A plug is held in its cage by two sprung flaps, 5 N each, behind shoulders in its sides. This part frees them when pulled. Datum: tip x=0, underside z=0; mm.
- Lift each flap from its pocket to the plug's side, |y|=9.175, at the shoulder, x=33.8.
- Stroke 2.5 rearward. Forward stop: housing face x=63.6. Rear stop: blocks x=51.3–52.8, flush with the sides, up to z=3.25.
- Side recesses: between rails z=1.2 and z=7; floor |y|=8.6, or 7.6 ahead of x=45.7 (x=51.8 above z=3.25). The rails have grooves 0.6 deep, |y|=7.6–8.225, x=34.8–40.7 in the lower rail and x=34.8–46.8 in the upper. Slots z=3.25–5.2 run through the shoulders.
- The housing parts at z=3.25. The slider is put on the upper half from below, 8.6 behind its place, and slid forward; then the lower half closes the housing.
- Housing behind x=63.6, until x=72: no upper rail, sides |y|=8.6, top z=9.92, the edges between them rounded by 1.
- Two return springs push forward at x=53.4, |y|=7.7, z=2.2, up to 4 N each. They lie in troughs in the housing's sides: x=52.8–62.4, z=1.2–3.25, inner wall |y|=6.8.
- A soft grip is moulded on behind x=72.2; pull 30 N.
- 200,000 a year.

One piece of 0.38 mm half-hard 304 strip, from a progressive die, does the whole job: two arms, a bridge over the housing, spring hooks and lugs for the grip.

Each arm dips 1.1 mm into the pocket, and its finger rises again at 25° through the shoulder slot. The 1.14 mm climb takes 2.45 mm, which fits the stroke. The finger ends in a foot bent inward, 0.03 mm off the pocket floor, so the flap's force goes into the housing and doesn't bend the finger.

Tongues above and below each arm run in the rail grooves and stop the arms from springing outward.

A notch's front edge meets the stop block. The 3.35 mm of strip above it carries 15 N at a 2.9 mm lever, about 75 MPa. The lugs are cranked 0.6 mm inward to lie inside the grip, and have two 2 mm holes each for the plastic to flow through. Small bends have a 0.4 mm inner radius, just over the thickness.

The model, in CadQuery:

```python
"""Release slider."""

import math
import cadquery as cq

HALF, HEIGHT, LENGTH = 18.35 / 2, 8.5, 72
STOP_FACE = 4.2
SHOULDER = STOP_FACE + 29.6
TOP = HEIGHT + 2.3
GAP = 0.2
RAIL_LOW = 1.2
RAIL_HIGH = 7
POCKET = 7.6
SHEET, BEND, BRIDGE_BEND, RAIL_PLAY = 0.38, 0.4, 1.2, 0.15
STROKE, DIP, DIP_END, FINGER_SLOPE, PROUD, FOOT_Y = 2.5, 1.1, 43, 25, 0.04, POCKET + 0.03
BRIDGE_X, BRIDGE_TOP, SLIDER_END = 63.6, TOP - 0.3, LENGTH + GAP
ARM_X, ARM_Y, ARM_Z = SHOULDER + 0.3, HALF - SHEET / 2, (RAIL_LOW + RAIL_PLAY, RAIL_HIGH - RAIL_PLAY)
CREST = SHOULDER - (DIP + PROUD) / math.tan(math.radians(FINGER_SLOPE))
FINGER_TIP, FINGER_Z = CREST - 1.3, (3.4, 5)
ARM_PATH = [(SLIDER_END, ARM_Y), (DIP_END, ARM_Y), (DIP_END - 4, ARM_Y - DIP), (SHOULDER, ARM_Y - DIP), (CREST, ARM_Y + PROUD),
            (FINGER_TIP + SHEET / 2, ARM_Y + PROUD), (FINGER_TIP + SHEET / 2, FOOT_Y)]
TONGUE_X = (35, 38)
TONGUE_H = 0.6
BLOCK_X, HOOK_X, HOOK_TOP, RELIEF = 51.3, 53, 3, 0.5
HOOK_Y = 7
LUG_L, LUG_Z, LUG_HOLE, LUG_HOLES, LUG_Y = 7.7, (4.6, 8.3), 2, (3.2, 6), ARM_Y - 0.6
LUG_PATH = [(SLIDER_END, ARM_Y), (SLIDER_END + 0.4, ARM_Y), (SLIDER_END + 1.4, LUG_Y), (SLIDER_END + LUG_L, LUG_Y)]
SPRING_X = HOOK_X + SHEET


def strip(workplane, path, thickness, radius):
    """The section of a strip that is bent along a middle line."""
    middle = radius + thickness / 2
    outline = []  # one point ends a line, two points make an arc
    for line in (path, path[::-1]):  # up the left side, back down the other
        points = [cq.Vector(*p) for p in line]
        ways = [(b - a).normalized() for a, b in zip(points, points[1:])]
        lefts = [cq.Vector(-way.y, way.x, 0) for way in ways]
        outline.append([points[0] + lefts[0] * (thickness / 2)])
        for i, corner in enumerate(points[1:-1]):
            turn = math.atan2(ways[i].cross(ways[i + 1]).z, ways[i].dot(ways[i + 1]))
            side = math.copysign(1, turn)
            setback = middle * math.tan(abs(turn) / 2)
            start = corner - ways[i] * setback
            end = corner + ways[i + 1] * setback
            center = start + lefts[i] * (side * middle)
            crown = center + (corner - center).normalized() * (middle - side * thickness / 2)
            outline.append([start + lefts[i] * (thickness / 2)])
            outline.append([crown, end + lefts[i + 1] * (thickness / 2)])
        outline.append([points[-1] + lefts[-1] * (thickness / 2)])

    section = workplane.moveTo(outline[0][0].x, outline[0][0].y)
    for stop in outline[1:]:
        if len(stop) == 2:
            section = section.threePointArc(*[(p.x, p.y) for p in stop])
        else:
            section = section.lineTo(stop[0].x, stop[0].y)
    return section.close()


def draw(path, z0, z1):
    """Extrudes a bent strip from z0 to z1."""
    return strip(cq.Workplane("XY", origin=(0, 0, z0)), path, SHEET, BEND).extrude(z1 - z0)


(low, high), root, notch = ARM_Z, SPRING_X + BEND, BLOCK_X - STROKE

# the finger, and the notch whose front edge ends the stroke
cutouts = (
    cq.Workplane("XZ")
    .polyline([(FINGER_TIP, low), (ARM_X, low), (ARM_X, FINGER_Z[0]), (FINGER_TIP, FINGER_Z[0])]).close()
    .polyline([(FINGER_TIP, FINGER_Z[1]), (ARM_X, FINGER_Z[1]), (ARM_X, high), (FINGER_TIP, high)]).close()
    .polyline([(notch, low), (root, low), (root, HOOK_TOP), (root + RELIEF, HOOK_TOP),
               (root + RELIEF, HOOK_TOP + RELIEF), (notch, HOOK_TOP + RELIEF)]).close()
    .extrude(-HALF - GAP)
)

# spring hook
hook = draw([(root + RELIEF, ARM_Y), (HOOK_X + SHEET / 2, ARM_Y), (HOOK_X + SHEET / 2, HOOK_Y)], low, HOOK_TOP)

# tongues
tongues = (
    cq.Workplane("XY", origin=(TONGUE_X[0], ARM_Y - DIP, (low + high) / 2))
    .box(TONGUE_X[1] - TONGUE_X[0], SHEET, high - low + 2 * TONGUE_H, centered=(False, True, True))
)

# pierced lug that keys the grip
lug_holes = (
    cq.Workplane("XZ")
    .pushPoints([(SLIDER_END + x, sum(LUG_Z) / 2) for x in LUG_HOLES])
    .circle(LUG_HOLE / 2)
    .extrude(-HALF - GAP)
)
lug = draw(LUG_PATH, *LUG_Z).cut(lug_holes)

# bridge
bridge = strip(
    cq.Workplane("YZ", origin=(BRIDGE_X, 0, 0)),
    [(-ARM_Y, high), (-ARM_Y, BRIDGE_TOP - SHEET / 2), (ARM_Y, BRIDGE_TOP - SHEET / 2), (ARM_Y, high)],
    SHEET,
    BRIDGE_BEND,
).extrude(SLIDER_END - BRIDGE_X)

arm = draw(ARM_PATH, low, high).cut(cutouts).union(hook).union(tongues).union(lug)

result = arm.mirror("XZ", union=True).union(bridge)
```
